Net twine and boat rails rub along the rim of a plastic side plate on an underwater crawler. Give that rim a hard edge.

The plate is 20 thick and symmetrical about its middle. Its lower edge is straight, 18 above the net. Corners of R112 lead up to vertical ends at ±661. R100 shoulders then turn into slopes that fall outward at 22°. Protection is needed from ±480 on one slope, down and round the bottom, to the same point on the other. The plate's outer edge is rounded R4. Flat holders will be welded on at ±148 and ±445 along the bottom and near ±512 on the slopes. Nothing may hang closer than 8 mm to the net. Two per machine, so 40 a year, in sea water.

A round rod gives twine nothing to catch on, and it can follow the whole rim in one piece. I use Ø8 in 316. Below the edge it leaves 18 − 8 = 10 mm to the net, and it is thick enough to weld holders to.

The rod's centre runs 4 mm outside the rim. The bends therefore become R116 at the bottom corners and R104 at the shoulders, through 90° and 68°. Between them lie straight lengths, 1,098 along the bottom, so the bender always has something to grip. All bends lie in one plane and turn the same way.

The developed length is about 2.10 m, ramps included. It ends on the slopes, just past the last holders, so neither end stands free. Cut square, each end would leave an 8 mm step facing up the slope, where twine that slides down the rim can catch. So each end has a 45° ramp, 8 long, rising from the plate's rim to the rod's outer side, with its edges rounded R0.5. The ramps lie beyond ±480, so the rod is whole wherever protection is needed. They are cut after bending, so that they face outward. After welding, the rod is pickled together with its holders.

The model, in FreeCAD:

```python
"""Rim rod. The origin is the rod's middle at 480 on one slope, where the end's ramp meets the full rod; z runs down the slope from there, and +x points into the plate."""

import FreeCAD as App
import Part
from FreeCAD import Vector
from math import cos, radians, tan

SIDE_U, SIDE_BOTTOM, SIDE_APEX, SIDE_SLOPE, SIDE_R, SIDE_SHOULDER_R = 661, 18, 522, 22, 112, 100
SIDE_SHOULDER = SIDE_APEX - SIDE_U * tan(radians(SIDE_SLOPE))
ROD_D = 8
ROD_END_U = 480  # the ramps lie beyond it
RAMP_EDGE_R = 0.5


def rod_moves():
    """Along the side plate's rim, from one tab round the bottom to the other."""
    turn = 90 - SIDE_SLOPE
    tangent = SIDE_SHOULDER_R * tan(radians(turn / 2))
    half = [(SIDE_U - ROD_END_U) / cos(radians(SIDE_SLOPE)) - tangent, (turn, SIDE_SHOULDER_R + ROD_D / 2), SIDE_SHOULDER - tangent - SIDE_BOTTOM - SIDE_R, (90, SIDE_R + ROD_D / 2)]
    return half + [2 * (SIDE_U - SIDE_R)] + half[::-1]


d = ROD_D
moves = rod_moves()
spare = 2 * d  # at each end, to cut the ramp from
moves[0] += spare
moves[-1] += spare

place, edges = App.Placement(Vector(0, 0, -spare), App.Rotation()), []
for move in moves:
    if isinstance(move, tuple):
        angle, r = move
        middle, end = [place * App.Placement(Vector(0, 0, 0), App.Rotation(Vector(0, 1, 0), a), Vector(r, 0, 0)) for a in (angle / 2, angle)]
        edges.append(Part.Arc(place.Base, middle.Base, end.Base).toShape())
    else:
        end = place * App.Placement(Vector(0, 0, move), App.Rotation())
        edges.append(Part.LineSegment(place.Base, end.Base).toShape())
    place = end

profile = Part.Wire([Part.makeCircle(d / 2, Vector(0, 0, -spare))])
part = Part.Wire(edges).makePipeShell([profile], True, False)

# a 45 degree ramp at each end, from the plate's rim to the rod's outer side; here z points out of the rod
box = Part.makeBox(4 * d, 4 * d, 4 * d, Vector(-2 * d, -2 * d, 0))
ramp = App.Placement(Vector(0, 0, d / 2), App.Rotation(Vector(0, 1, 0), -45))
for end in (
    App.Placement(Vector(0, 0, 0), App.Rotation(Vector(1, 0, 0), 180)),
    place * App.Placement(Vector(0, 0, -spare), App.Rotation()),
):
    part = part.cut(box.transformed((end * ramp).toMatrix()))

ramp_edges = [e for f in part.Faces if isinstance(f.Surface, Part.Plane) for e in f.Edges]
result = part.makeFillet(RAMP_EDGE_R, ramp_edges)
Part.show(result)
```
